A robot's camera turns about a vertical axis on this part. Depths are measured down from its top, which seats in the camera's yoke.

- Yoke: a recess 64.1 mm across and 4 mm deep, with four M4 threads on a 50 mm circle. Screws can only come from below.
- Two 6005 bearings (25 × 47 × 12) lie at 8 to 20 and 26 to 38 mm, with a spacer between their inner rings. Their fixed housing also starts at 8 mm and is 62 mm across there.
- A gear with a 25 mm bore lies at 38 to 54 mm and must come off for service. It passes on up to 5 N m.
- A fixed plate starts at 64 mm. It is unscrewed and taken away before the gear comes off.
- A bundle of fine wires, about 4 mm thick, runs down the axis and twists by 175 degrees each way.
- Spray is kept out, but damp is not. 120 a year.

The wires must twist along the axis, so the spindle is a tube. Its 16 mm bore gives a 4 mm bundle plenty of room, and both ends are chamfered so that they don't chafe it.

Turned 6061 is enough for a camera's weight. The journal is 25 mm, with a 31 mm shoulder that bears on the upper inner ring only. Above it a flange, 64 mm across and 6 mm thick, drops into the yoke's recess. Its four holes are countersunk from below, so the heads stay clear of the bearing housing.

The gear sits on a 4 mm key. The seat is 2.5 mm deep and leaves 2 mm of wall over the bore. At 5 N m the key pushes with 400 N, about 20 MPa on the seat's side. A circlip groove of 23.9 mm right under the gear holds it and lets it come off. The spindle ends at 57 mm, 7 mm above the plate.

The part in FreeCAD (millimetres):

```python
"""Camera spindle. z runs up and the top lies at z = 130, so a depth below the top is 130 - z."""

import math
import FreeCAD as App
import Part
from FreeCAD import Vector

CLEAR = {3: 3.4, 4: 4.5, 5: 5.5, 6: 6.6, 8: 9, 10: 11, 12: 13.5, 16: 18}  # ISO 273 medium
LEAD_IN = 0.5


def polar(radius, angle, about=(0, 0)):
    return about[0] + radius * math.cos(math.radians(angle)), about[1] + radius * math.sin(math.radians(angle))


def ring_of(diameter, count, start=0, about=(0, 0)):
    return [polar(diameter / 2, start + 360 * k / count, about) for k in range(count)]


PAN_BEARING, PAN_BEARING_Z = (25, 47, 12), (92, 110)  # 6005
PAN_SHOULDER_D = 31
SPINDLE_TOP = 130
SPINDLE_FLANGE_D = 64
SPINDLE_FLANGE_T = 6
SPINDLE_HOLES = ring_of(50, 4, 45)
GEAR_Z = 76
SPINDLE_KEY, SPINDLE_KEY_Z, SPINDLE_FOOT = (4, 4, 12, 2.5), GEAR_Z + 8, GEAR_Z - 3  # a small key, as the spindle is hollow
SPINDLE_CLIP_T = 1.2  # ring thickness
SPINDLE_CLIP_GROOVE = 23.9  # groove diameter


def half(*points):
    """Half the section of a round piece, from (diameter, z) points; a third number chamfers that corner."""
    spots, line = [Vector(p[0] / 2, 0, p[1]) for p in points], []
    for k, p in enumerate(points):
        beside = (spots[k - 1], spots[(k + 1) % len(spots)])
        line += [spots[k] + (q - spots[k]).normalize() * p[2] for q in beside] if len(p) > 2 else [spots[k]]
    return Part.Face(Part.makePolygon(line + line[:1]))


def countersinks(z, points, size, depth):
    """Screw holes going up from a face at z, with their heads at that face."""
    hole, head = CLEAR[size] / 2, 1.12 * size  # ISO 10642
    tools = []
    for x, y in points:
        spot = Vector(x, y, z)
        tools.append(Part.makeCylinder(hole, depth, spot))
        tools.append(Part.makeCone(head, hole, head - hole, spot))
    return tools


def key_seat(shaft_d, key, z):
    floor, side, straight = shaft_d / 2 - key[3], key[0] / 2, (key[2] - key[0]) / 2
    a, b = Vector(floor, -side, z - straight), Vector(floor, side, z - straight)
    c, e = Vector(floor, side, z + straight), Vector(floor, -side, z + straight)
    seat = Part.Wire([
        Part.Arc(a, Vector(floor, 0, z - key[2] / 2), b).toShape(),
        Part.LineSegment(b, c).toShape(),
        Part.Arc(c, Vector(floor, 0, z + key[2] / 2), e).toShape(),
        Part.LineSegment(e, a).toShape(),
    ])
    return Part.Face(seat).extrude(Vector(key[1], 0, 0))


d, shoulder, flange = PAN_BEARING[0], PAN_BEARING_Z[1] + PAN_BEARING[2], SPINDLE_TOP - SPINDLE_FLANGE_T
groove = GEAR_Z - SPINDLE_CLIP_T - 0.1
section = half((16, SPINDLE_FOOT, 1), (d, SPINDLE_FOOT, LEAD_IN), (d, groove), (SPINDLE_CLIP_GROOVE, groove), (SPINDLE_CLIP_GROOVE, GEAR_Z), (d, GEAR_Z),
               (d, shoulder), (PAN_SHOULDER_D, shoulder), (PAN_SHOULDER_D, flange), (SPINDLE_FLANGE_D, flange), (SPINDLE_FLANGE_D, SPINDLE_TOP, LEAD_IN), (16, SPINDLE_TOP, 2))
spindle = section.revolve(Vector(0, 0, 0), Vector(0, 0, 1), 360)
spindle = spindle.cut(key_seat(d, SPINDLE_KEY, SPINDLE_KEY_Z))
for tool in countersinks(flange, SPINDLE_HOLES, 4, SPINDLE_FLANGE_T):
    spindle = spindle.cut(tool)

result = spindle.removeSplitter()
Part.show(result)
```
